We need the right half of a survey drone's fuselage pod, 200 a year. The workshop lays no laminates. Datum in mm: x left from the centre plane, y aft from the wing root's leading edge, z up from the ground.

- Left half: meets yours at x 0, bonded.
- Right wing root: x -90, chord 288, leading edge at z 153, 12.5% thick, set at 2.3°.
- Inside: battery 88 wide, y -300 to -92, z 58 to 128; deck 140 wide at z 115, y -6 to 226; 25 mm tail tube leaving at y 528, z 143.
- Nose probe: y -374, z 77.
- Hatch openings (half widths): top, y -252 to 75 (58 to 64) and y 134 to 448 (58, widening to 62 at y 287, then narrowing to 24); belly, y 12 to 212 (52).
- Antenna base: 13 mm hole on top at x 0, y 466.
- A propeller sweeps to x -172 near y -55.

Each landing foot, 20 mm across, brings in 150 N. Yours are bonded on at x -36, y -3 and x -33, y 228, under 3 mm plywood frames at y -6 and 226, which are bonded into the shell. It flies at 25 m/s and stands in the sun.

The shell has to wrap a boxy load, meet a wing root and stay light. With laminates ruled out, I form it from ASA sheet, which stands sunlight, with a 1.4 mm wall, then rout and paint it.

- Parting on the centre plane lets the half leave its mould sideways. Back and belly fall away from the seam by 2.5° so that it releases.
- The section is nearly round at the nose and squarish amidships, where it reaches 84 mm from the centre and from z 6 to 187. That leaves the corners of deck and battery more room than an ellipse of the same size.
- The wing stub is formed in one with the shell. It flares as it nears the side, most at the trailing edge, where the pod narrows; this softens the inside corner. It stops 0.2 mm short of the joint plane.
- The centre edge is trimmed 0.09 mm short, which leaves a 0.18 mm line for adhesive between the halves.
- The hatch openings have 9.5 mm corners, easy for a router and free of sharp notches.
- The wall alone would dent under a landing foot. The frame behind it takes the 150 N, at about 2.6 N/mm² over 19 x 3 mm, so the wall can stay at 1.4 mm.

CAD program (FreeCAD, mm):

```python
"""Right pod shell."""

import FreeCAD as App
import Part
from FreeCAD import Vector
from math import copysign, cos, hypot, pi, radians, sin, tan

SHELL_BOND = 0.18  # line of adhesive between the trimmed edges of the two shells
SEAM = 0.4  # gap round hatches and covers, and at the wing root
SPAN = 2800
ROOT_X, ROOT_Z, ROOT_CHORD = 90, 153, 288  # Z at the leading edge
INCIDENCE, WING_THICK, WING_CAMBER = 2.3, 0.125, 0.04
WING_SKIN = 0.7
POD_ROWS = [(-374, 6, 71, 83, 2), (-362, 20, 65, 96, 2.1), (-341, 39, 56, 117, 2.2), (-305, 60, 44, 143, 2.5), (-250, 75, 32, 165, 2.9),
            (-150, 81, 17, 178, 3.2), (-30, 84, 8, 185, 3.3), (100, 84, 6, 187, 3.3), (220, 79, 8, 186, 3.3), (330, 68, 24, 182, 3),
            (440, 44, 68, 176, 2.6), (490, 29, 99, 169, 2.3), (528, 17, 126, 160, 2)]
POD_WALL = 1.4
POD_DRAFT = 2.5
POD_WAIST = 115  # the top hatches lie above this height, the belly hatch below it
STUB_DEPTH = 60  # the wing stub flares into the pod over this width
STUB_FLARE = {"nose": 26, "tail": 130, "top": 3, "under": 16, "edge": 12}
FRONT_HATCH = [(60, -252), (64, -20), (58, 75)]  # corners of the left edge
REAR_HATCH = [(58, 134), (62, 287), (47, 366), (24, 448)]
BELLY_HATCH = [(52, 12), (52, 212)]
HATCH_R = 9.5
ANTENNA_Y = 466
ANTENNA_HOLE = 13


def half_thickness(u):
    """NACA four-digit thickness at the share u of the chord, for a section one unit thick."""
    return 5 * (0.2969 * u**0.5 - 0.126 * u - 0.3516 * u**2 + 0.2843 * u**3 - 0.1036 * u**4)


def wing_point(u, side):
    """A point on the inside of the wing's upper (1) or lower (-1) skin, at the root."""
    chord = ROOT_CHORD - WING_SKIN
    camber = WING_CAMBER * 5.2 * u * (1 - u) * (1 - 0.5 * u)
    return Vector(ROOT_X, WING_SKIN + u * chord, ROOT_Z + side * SHELL_BOND / 2 + chord * (camber + side * WING_THICK * half_thickness(u) - u * tan(radians(INCIDENCE))))


def curve(points):
    spline = Part.BSplineCurve()
    spline.interpolate(Points=points, Parameters=[float(k) for k in range(len(points))])
    return spline.toShape()


def clamped_curve(points, start, end):
    """A cubic spline through the points at even parameters, with exact end derivatives."""
    first, last = points[0] + start * (1 / 3), points[-1] - end * (1 / 3)
    inner = [point * 6 for point in points[1:-1]]
    inner[0] = inner[0] - first * 1.5
    inner[-1] = inner[-1] - last * 1.5
    diagonal = [3.5] + [4.0] * (len(inner) - 2) + [3.5]
    for k in range(1, len(inner)):
        inner[k] = inner[k] - inner[k - 1] * (1 / diagonal[k - 1])
        diagonal[k] -= 1 / diagonal[k - 1]
    inner[-1] = inner[-1] * (1 / diagonal[-1])
    for k in reversed(range(len(inner) - 1)):
        inner[k] = (inner[k] - inner[k + 1]) * (1 / diagonal[k])
    poles = [points[0], first] + inner + [last, points[-1]]
    mults = [4] + [1] * (len(points) - 2) + [4]
    spline = Part.BSplineCurve()
    spline.buildFromPolesMultsKnots(poles, mults, [float(k) for k in range(len(points))], False, 3)
    return spline.toShape()


def pod_points(y, half, low, high, fullness):
    """The left half of the pod's outline at y, in even steps; back and belly fall away from the seam by the draft."""
    middle, tall = (low + high) / 2, (high - low) / 2
    lean = half * tan(radians(POD_DRAFT))
    fine = []
    for k in range(401):
        out = sin(k * pi / 400) ** (2 / fullness) if 0 < k < 400 else 0
        fine.append(Vector(half * out, y, middle + (tall - lean * out) * copysign(abs(cos(k * pi / 400)) ** (2 / fullness), 200 - k)))
    run = [0]
    for a, b in zip(fine, fine[1:]):
        run.append(run[-1] + (b - a).Length)
    points, i = [fine[0]], 0
    for k in range(1, 14):
        s = run[-1] * k / 14
        while run[i + 1] <= s:
            i += 1
        points.append(fine[i] + (fine[i + 1] - fine[i]) * ((s - run[i]) / (run[i + 1] - run[i])))
    return points + [fine[-1]]


def pod_section(points):
    step, fall = (points[1] - points[0]).Length, -tan(radians(POD_DRAFT))
    start, end = [Vector(way, 0, fall).normalize() * step for way in (1, -1)]
    return Part.Wire([clamped_curve(points, start, end), Part.makeLine(points[-1], points[0])])


def largest_face(solid):
    return max(solid.Faces, key=lambda face: face.Area)


def pod_hull(wall):
    """The left half of the pod without its stub, wall inside the outer face."""
    rows = [pod_points(*row) for row in POD_ROWS]
    if wall:
        outer = largest_face(pod_hull(0))
        surface = outer.Surface
        for row in rows:
            for k, point in enumerate(row):
                out = outer.normalAt(*surface.parameter(point))
                across = Vector(out.x if 0 < k < len(row) - 1 else 0, 0, out.z)
                row[k] = point - across * (wall / across.Length**2)
    return Part.makeLoft([pod_section(row) for row in rows], True, False, False, 8)


def stub_point(x, turn):
    """A point on the inside of the wing stub: the wing's root section, flaring toward the pod."""
    f, u, side = (ROOT_X - x) / STUB_DEPTH, (1 - cos(turn)) / 2, copysign(1, sin(turn))
    root, flare = wing_point(u, side), f * (1 + f) / 2
    y = root.y + (POD_WALL - WING_SKIN - STUB_FLARE["nose"] * flare) * (1 - u) + (STUB_FLARE["tail"] * flare - POD_WALL) * u
    grow = (STUB_FLARE["top"] if side > 0 else STUB_FLARE["under"]) * f + (STUB_FLARE["edge"] * f + 1.5) * u**3 + WING_SKIN - POD_WALL
    return Vector(x, y, root.z - side * SHELL_BOND / 2 + grow * sin(turn))


def stub_section(x, depth):
    """The stub's outline at x, depth outside its inner face."""
    points = []
    for turn in (k * pi / 20 for k in range(40)):
        along = (stub_point(x, turn + 1e-3) - stub_point(x, turn - 1e-3)).normalize()
        out = Vector(0, -along.z, along.y)
        lean = (stub_point(x + 1, turn) - stub_point(x, turn)).dot(out)
        points.append(stub_point(x, turn) + out * (depth * hypot(1, lean)))
    return Part.Wire([curve(points[:21]), curve(points[20:] + points[:1])])


def pod_body(wall):
    """The left half of the pod with its wing stub, a wall inside the outer face; a room runs past the open ends."""
    end = ROOT_X - SEAM / 2 + (1 if wall else 0)
    sections = [stub_section(x, POD_WALL - wall) for x in (ROOT_X - STUB_DEPTH, ROOT_X - STUB_DEPTH / 2, end)]
    stub = Part.makeLoft(sections, True, False, False, 8)
    return pod_hull(wall).fuse(stub)


def pod_skin():
    return pod_body(0).cut(pod_body(POD_WALL))


def hatch_outline(corners):
    spots = [Vector(x, y, POD_WAIST) for x, y in corners] + [Vector(-x, y, POD_WAIST) for x, y in corners[::-1]]
    radii = ([HATCH_R] + [10 * HATCH_R] * (len(corners) - 2) + [HATCH_R]) * 2
    bends = []
    for k, (spot, radius) in enumerate(zip(spots, radii)):
        back = (spots[k - 1] - spot).normalize()
        ahead = (spots[(k + 1) % len(spots)] - spot).normalize()
        half = back.getAngle(ahead) / 2
        reach = radius / tan(half)
        middle = spot + (back + ahead).normalize() * (radius / sin(half) - radius)
        bends.append((spot + back * reach, middle, spot + ahead * reach))
    edges = []
    for bend, following in zip(bends, bends[1:] + bends[:1]):
        edges.append(Part.Arc(*bend).toShape())
        edges.append(Part.makeLine(bend[2], following[0]))
    return Part.Face(Part.Wire(edges))


def prism(face, hatch):
    """All that lies over or under an outline."""
    way = -1 if hatch is BELLY_HATCH else 1
    return face.extrude(Vector(0, 0, way * 150))


def antenna_hole():
    centre = Vector(0, ANTENNA_Y, POD_WAIST)
    hole = Part.makeCylinder(ANTENNA_HOLE / 2, 150, centre)
    # keep the cylinder's seam edge out of the left half
    return hole.rotated(centre, Vector(0, 0, 1), 180)


def pod_shell():
    shell = pod_skin()
    shell = shell.cut(Part.makeBox(SHELL_BOND, SPAN, SPAN, Vector(-SHELL_BOND / 2, -SPAN / 2, -SPAN / 2)))
    for hatch in (FRONT_HATCH, REAR_HATCH, BELLY_HATCH):
        shell = shell.cut(prism(hatch_outline(hatch), hatch))
    return shell.cut(antenna_hole())


part = pod_shell()

result = part.mirror(Vector(0, 0, 0), Vector(1, 0, 0))
Part.show(result)
```
